Our hand gearbox needs a worm, 2,000 a year. It turns a wheel with 28 plain right-hand helical teeth of module 2, pressure angle 20°, 56.17 mm pitch diameter and hardened. In mesh the two axes are 41.08 mm apart. The wheel must stay wherever the hand leaves it; count on a friction angle of about 6° in grease.

The worm sits on a 14 mm shaft. A 4 mm cross pin, 16.5 mm from the worm's middle, drives it. There is 45 mm between the bronze thrust washers at its ends. The bearings behind them are tied by a bent lever whose width varies a little, so the worm must not fill that space.

Somebody may heave on the handwheel with 200 N at 102 mm, which is 20.4 Nm. The wheel then pushes the worm endways with 8.5 kN. The wheel has no throat, so contact is on a small patch.

Holding still comes first, so the worm has a single thread. The centre distance leaves 2 × (41.08 - 28.08) = 26 mm for its pitch diameter. The lead angle is then atan(2 / 26) = 4.4°, below the 6° of friction, and the wheel can't drive it.

The small contact patch asks for a hard, strong flank. The worm is turned from 42CrMo4 bar, and its thread is cut. The bar alone has less than 40 HRC and would dent against the hardened wheel, so once the pin hole is drilled too, the worm is hardened and tempered to 50 to 54 HRC.

Contact reaches at most 2 / tan 20° = 5.5 mm from the middle, so 18 mm of full thread, 30 mm across, is enough for both directions. Beyond it the ends are 18 mm in diameter, smaller than the thread's 21 mm root, so the cutting tool runs out freely.

The cross pin goes through one of these ends, clear of the thread. There it presses 20,400 / 16 = 1.3 kN on 4 × 2 mm of wall, or 160 MPa. At 44.2 mm long, the worm keeps 0.8 mm of end play.

CAD program (CadQuery, mm):

```python
"""Worm."""

from math import pi, radians, tan
import cadquery as cq

WORM_MODULE = 2
PRESSURE_ANGLE = 20
WORM_D, WORM_THREAD, WORM_END_D = 26, 20, 18
WORM_SHIFT = 0.15  # along the axis: lays the thread against one side of the wheel's teeth
LEAD = pi * WORM_MODULE
THRUST_X = 27
ECCENTRIC_FLANGE = (34, 3)
SHAFT_D = 14
THRUST_T, END_PLAY = 1.5, 0.8  # thrust washers; the play takes up the bent lever's width
WORM_L = 2 * (THRUST_X - ECCENTRIC_FLANGE[1] - THRUST_T) - END_PLAY
WORM_PIN_AT = 16.5
CROSS_PIN = 4


def rack_gap(module, pitch_at, side):
    """Corners (across, along) of a tooth gap whose floor lies to that side of the pitch line."""
    slope = tan(radians(PRESSURE_ANGLE))
    return [(pitch_at + side * depth, s * (pi * module / 4 - depth * slope)) for depth, s in ((1.25 * module, -1), (1.25 * module, 1), (-1.3 * module, 1), (-1.3 * module, -1))]


def worm_profile():
    end, tip = WORM_END_D / 2, WORM_D / 2 + WORM_MODULE
    half = [(end, WORM_L / 2), (end, WORM_THREAD / 2 + 1.5), (tip, WORM_THREAD / 2 - 1)]
    return half + [(r, -z) for r, z in half[::-1]]


one_turn = (
    cq.Workplane("XZ")
    .polyline(rack_gap(WORM_MODULE, WORM_D / 2, -1))
    .close()
    .sweep(cq.Wire.makeHelix(LEAD, LEAD, WORM_D / 2), isFrenet=True)
    .rotate((0, 0, 0), (0, 0, 1), 90)
)

worm = (
    cq.Workplane("XZ")
    .polyline([(SHAFT_D / 2, WORM_L / 2), *worm_profile(), (SHAFT_D / 2, -WORM_L / 2)])
    .close()
    .revolve(360, (0, 0, 0), (0, 1, 0))
)
for k in range(-3, 3):  # right-handed, with a gap toward the wheel
    worm = worm.cut(one_turn.translate((0, 0, k * LEAD + WORM_SHIFT)))

pin_hole = (
    cq.Workplane("YZ", origin=(-WORM_END_D / 2, 0, WORM_PIN_AT))
    .circle(CROSS_PIN / 2)
    .extrude(WORM_END_D)
)

result = worm.cut(pin_hole)
```
